A plastic lid closes a robot joint that is wiped down daily, and the joint between them must keep out dust and splashes to IP54.

- The housing is a round barrel, 87 mm outside, cut off at 20°. Its wall at the rim is 2.2 to 2.9 mm thick.
- The lid's seat lies parallel to the rim, 2 mm above it once the lid is screwed down.
- A bead on the lid surrounds the seat. Inside it there is room for an ellipse of about 86 × 91.6 mm; soft material may press against the bead.
- Three M3 screws pull the lid down, tightened to only 0.4 N m so that the plastic isn't crushed.
- The seal must stay with the lid when a technician takes it off.
- 6,000 a year.

Three lightly tightened screws can't squeeze solid rubber evenly round a long rim, so I use soft closed-cell EPDM foam. It is 3 mm thick and is pressed by a third to 2 mm, which takes up unevenness in a cast rim and a moulded lid.

A flat ring cut from sheet on a steel-rule die is enough, because the sloping rim is still a plane. A round barrel cut at 20° gives an ellipse, so the outside is 86.6 × 92.2 mm. That is about half a millimetre more than the lid's seat, so the foam is squeezed lightly into the bead. The band is 3 mm wide at its narrowest and reaches past the wall's inner edge even where the wall is 2.9 mm thick. Adhesive on the lid's side keeps the gasket in place when the joint is opened.

CAD program (CadQuery, mm):

```python
"""Large lid gasket."""

from math import cos, radians
import cadquery as cq

FOAM = 3
FOAM_PLAY = 0.2


class Size:
    """One size of joint. Its origin is where the side port's axis (+X) meets its own; the lid is at +Z, the output at -Z."""

    def __init__(self, d, rim):
        self.d = d  # barrel
        self.rim = rim  # z on the axis and slope of the housing's rim

    r = property(lambda s: s.d / 2)


LARGE = Size(d=87, rim=(29.5, 20))


def gasket_radii(s):
    """Outer and inner ellipse of the slanted rim."""
    return [(r / cos(radians(s.rim[1])), r) for r in (s.r - FOAM_PLAY, s.r - FOAM_PLAY - FOAM)]


s = LARGE

outer, inner = gasket_radii(s)
gasket = cq.Workplane("XY").ellipse(*outer).ellipse(*inner).extrude(FOAM)

result = gasket
```
